The lift-off head of a robot needs its top. Measure forward from the rear face of the head's back wall, and sideways from the centre plane.

The roof lies on the level tops of the back wall and of two frames, 8 mm thick, that are glued inside the side walls. The side walls and the face are cut square to their lean, so they meet it only along their outer edges. The side walls' outer faces are 191 mm out at that height. The face meets the roof in a shallow arc, 154 mm forward at the sides and 166 mm in the middle.

A lidar on a column of the same diameter, 103.3 mm, stands through the roof, centred 68 mm forward. Its cable boot, 9 mm wide, sticks out to the left to 61.5 mm from the lidar's centre. The head is lifted straight up over both, by hand, with the lidar in place. Two 20 mm magnets are glued underneath, 132 mm out and 31 mm forward. One a year, indoors.

All the edges it rests on are level, so the roof is a flat piece of 3 mm ABS sheet, laser cut and glued in place. Its outline is 383 mm wide and up to 166 mm long and follows the face's arc in front, so no lip is left to catch a hand.

The lidar passes through a round hole of 107.3 mm, which leaves 2 mm all round when the head comes up a little askew. On the left the hole runs out into a 16 mm wide slot, to 65 mm from the centre. The cable boot clears it by 3.5 mm, so nothing is unplugged to take the head off.

Behind the hole only 14 mm of sheet is left, but its rear edge is glued down on the back wall. The magnets have flat, whole sheet above them, well away from the hole.

The model, in CadQuery:

```python
"""Roof, drawn with its underside on z = 0; ROOF_Z is that height on the robot.

The rear face of the head's back wall is y = 296, forward is -y, and left is +x.
"""

import math
import cadquery as cq

SKIN = 3  # ABS sheet of all flat and bent panels
FACE_Y, FACE_Z, FACE_TILT = -65, 471, 38  # lower corners of the face, and its lean from upright
FACE_R, FACE_CROWN = 2000, 19
CHEEK_X, CHEEK_LEAN = 280, 17.5  # outer face at the height of the face's lower corners
HEAD_BACK = 296
ROOF_Z = 752  # underside
LIDAR_Y = 228
LIDAR_D = 103.3
LIDAR_BOOT = 57
X = cq.Vector(1, 0, 0)


def sin(degrees):
    return math.sin(math.radians(degrees))


def cos(degrees):
    return math.cos(math.radians(degrees))


def tan(degrees):
    return math.tan(math.radians(degrees))


FACE = cq.Plane((0, FACE_Y, FACE_Z), X, (0, -cos(FACE_TILT), sin(FACE_TILT)))  # x across, y up the face, z out of it


def cheek_x(z, depth=0):
    return CHEEK_X - (z - FACE_Z) * tan(CHEEK_LEAN) - depth / cos(CHEEK_LEAN)


def crown(x, depth=0):
    """How far the face stands out of FACE at x, so deep under its outside."""
    return FACE_CROWN - FACE_R + math.sqrt((FACE_R - depth) ** 2 - x * x)


def up_face(x, z, depth=0):
    """How far up the face the height z lies at x."""
    return (z - FACE_Z - crown(x, depth) * sin(FACE_TILT)) / cos(FACE_TILT)


def face_y(x, z, depth=0):
    return FACE.toWorldCoords((x, up_face(x, z, depth), crown(x, depth))).y


ROOF_HALF = cheek_x(ROOF_Z)

front = face_y(ROOF_HALF, ROOF_Z)
roof = (
    cq.Workplane("XY")
    .moveTo(ROOF_HALF, front)
    .lineTo(ROOF_HALF, HEAD_BACK)
    .lineTo(-ROOF_HALF, HEAD_BACK)
    .lineTo(-ROOF_HALF, front)
    .threePointArc((0, face_y(0, ROOF_Z)), (ROOF_HALF, front))
    .close()
    .extrude(SKIN)
)
lidar = cq.Workplane("XY").center(0, LIDAR_Y).circle(LIDAR_D / 2 + 2).extrude(SKIN)
cable = cq.Workplane("XY").center(LIDAR_BOOT - 8, LIDAR_Y).slot2D(32, 16).extrude(SKIN)  # for the lidar's cable

result = roof.cut(lidar).cut(cable)
```
